A bus bar is needed to feed one phase of a servo motor: 13 A continuous and 42 A at peak, split equally between two coils. Angles are about the motor axis, heights from the floor of the bar's groove.

The groove is in a plastic ring, at radius 45, 1.2 mm wide at the floor and 5.5 mm deep. The power lead, with a 2.0 mm core, arrives radially at 60° with the core's underside at height 6. The coil ends are 1.18 mm wire at 15° and 225°, lying at height 5.5. Ends of other coils cross at the same height every 30° between these, and must not touch the bar.

Joints are soldered by hand from above. An earthed casting lies at height 14; keep 4 mm from it. The winding is varnished and runs hot. One per motor, 6,000 a year.

Foreign wires cross at height 5.5, so the bar is only 3.5 mm high between its joints and passes 2 mm below them. With 1 mm copper that is 3.5 mm², and half the phase current gives 21/3.5 = 6 A/mm² at peak and 1.9 continuous.

At each joint a fork 6 mm wide rises to 9 mm. It stands 3.5 mm out of the groove, where pliers can pinch it and an iron can reach it, and it stays 5 mm from the casting. The slots are open at the top, so wires are laid in and not threaded. They are 1.23 mm wide for the coil ends and 2.1 mm for the lead, with floors at the heights where the wires lie.

The bar is blanked flat from strip with its forks, then rolled to radius 45 over 218°. Half-millimetre fillets ease the fork roots.

The part in CadQuery (millimetres):

```python
"""U bar.

The origin is on the motor axis, level with the floor of the groove. The forks point to -z: heights run that way, and the angles run clockwise as seen from above.
"""

import math
import cadquery as cq

TEETH, FIRST_TOOTH = 12, 15
WIRE_D = 1.18
RING_R = 61.5
RING_DEPTH = 5.5
BAR_T = 1
BAR_H = 3.5
BAR_PITCH = 3.6
BAR_R = {name: 45 + k * BAR_PITCH for k, name in enumerate(("U", "V", "W", "star"))}
FORK_W, FORK_H = 6, 9
TAPS = {"U": (0, 7), "V": (3, 8), "W": (-1, 4), "star": (-3, -2, 1, 2, 5, 6)}  # the coils that end on each bar
LEAD_ANGLE, LEAD_D, LEAD_CORE = {"U": 60, "V": 90, "W": 120}, 3, 2  # where the power leads leave the bars


def tooth_angle(k):
    return FIRST_TOOTH + k * 360 / TEETH


def forks(name):
    """Angle, slot and depth of the slot's floor, for each fork of a bar."""
    leads = [(LEAD_ANGLE[name], LEAD_CORE + 0.1, RING_DEPTH + (LEAD_D - LEAD_CORE) / 2)] if name in LEAD_ANGLE else []
    return sorted([(tooth_angle(k), WIRE_D + 0.05, RING_DEPTH) for k in TAPS[name]] + leads)


def bar_angle(name, length):
    return math.degrees(length / BAR_R[name])


def bar_arc(name):
    """It ends with its first and its last fork."""
    half = bar_angle(name, FORK_W / 2)
    return forks(name)[0][0] - half, forks(name)[-1][0] + half


name = "U"

start, end = bar_arc(name)
fork, angles = bar_angle(name, FORK_W), [angle for angle, _, _ in forks(name)]
bar = (
    cq.Workplane("XZ")
    .moveTo(BAR_R[name], -FORK_H / 2)
    .rect(BAR_T, FORK_H)
    .revolve(end - start, (0, 0, 0), (0, 1, 0))
    .rotate((0, 0, 0), (0, 0, 1), start)
)
for a, b in zip(angles, angles[1:]):
    gap = (
        cq.Workplane("XZ")
        .moveTo(BAR_R[name], -BAR_H - FORK_H / 2)
        .rect(BAR_PITCH, FORK_H)
        .revolve(b - a - fork, (0, 0, 0), (0, 1, 0))
        .rotate((0, 0, 0), (0, 0, 1), a + fork / 2)
    )
    bar = bar.cut(gap)
bar = (
    bar.edges("%LINE")
    .filter(lambda edge: math.isclose(edge.Center().z, -BAR_H, abs_tol=1e-5))
    .fillet(BAR_T / 2)
)
for angle, slot, depth in forks(name):
    cutter = (
        cq.Workplane("YZ")
        .center(0, -depth - FORK_H / 2)
        .slot2D(FORK_H, slot, 90)
        .extrude(RING_R)
        .rotate((0, 0, 0), (0, 0, 1), angle)
    )
    bar = bar.cut(cutter)

result = bar
```
